Struck from the side by a small steel hammer, this part makes the sound of an alarm clock, two to a clock and 200,000 a year. Taking the top of its crown and its own axis as datum, it rests on a collar 6.6 across with a 3 mm stud, and a handle's end is clamped on top; the hammer's head, 6.5 across, must meet it when the head's centre is 24.5 from the axis and 14.6 down. Below lies a drum whose axis is 65.8 down, square to this one, with a radius of 46 that grows to 47 near its front edge, 25 away; nothing but the crown may touch anything.

To ring, it needs a stiff shell held at its middle and free at its rim. It is drawn from 0.8 steel sheet (DC01), pierced 3.2 at the crown, and painted thinly, as a thick coat would damp it.

The crown has a flat 7 across for the collar. From there a shallow arc of 50 radius and a shoulder of 13 lead to a short skirt that opens by 6 degrees, so the shell leaves its punch freely. The mouth is 42.6 across, which puts the rim's edge just where the hammer's side arrives: 24.5 - 3.25 = 21.25 from the axis. The height of 15.3 leaves 3.8 between the rim and the drum's wider front edge.

The part in FreeCAD (millimetres):

```python
"""Bell, drawn mouth up: z is the depth below the top of the crown, on the bell's own axis."""

from math import cos, radians, sin
import FreeCAD as App
import Part
from FreeCAD import Vector

STUD_HOLE = 3.2
BELL_T = 0.8
BELL_FLAT, BELL_ARCS, BELL_SKIRT = 3.5, [(50, 7), (13, 77)], 3.3  # arcs: radius, angle


def side(flat, arcs, skirt, inset):
    """Points along one side of the sheet: end of the flat, middle and end of each arc, rim."""
    x, z, turn = flat, inset, 0
    points = [Vector(x, 0, z)]
    for radius, angle in arcs:
        r = radius - inset
        cx, cz = x - r * sin(turn), z + r * cos(turn)
        for a in (turn + radians(angle) / 2, turn + radians(angle)):
            x, z = cx + r * sin(a), cz - r * cos(a)
            points.append(Vector(x, 0, z))
        turn += radians(angle)
    points.append(Vector(x + skirt * cos(turn), 0, z + skirt * sin(turn)))
    return points


outer = side(BELL_FLAT, BELL_ARCS, BELL_SKIRT, 0)
inner = side(BELL_FLAT, BELL_ARCS, BELL_SKIRT, BELL_T)

hole_outer = Vector(STUD_HOLE / 2, 0, 0)
hole_inner = Vector(STUD_HOLE / 2, 0, BELL_T)

profile = [
    Part.LineSegment(hole_outer, outer[0]),
    Part.Arc(outer[0], outer[1], outer[2]),
    Part.Arc(outer[2], outer[3], outer[4]),
    Part.LineSegment(outer[4], outer[5]),
    Part.LineSegment(outer[5], inner[5]),
    Part.LineSegment(inner[5], inner[4]),
    Part.Arc(inner[4], inner[3], inner[2]),
    Part.Arc(inner[2], inner[1], inner[0]),
    Part.LineSegment(inner[0], hole_inner),
    Part.LineSegment(hole_inner, hole_outer),
]
section = Part.Face(Part.Wire([curve.toShape() for curve in profile]))
bell = section.revolve(Vector(0, 0, 0), Vector(0, 0, 1), 360)

result = bell
Part.show(result)
```
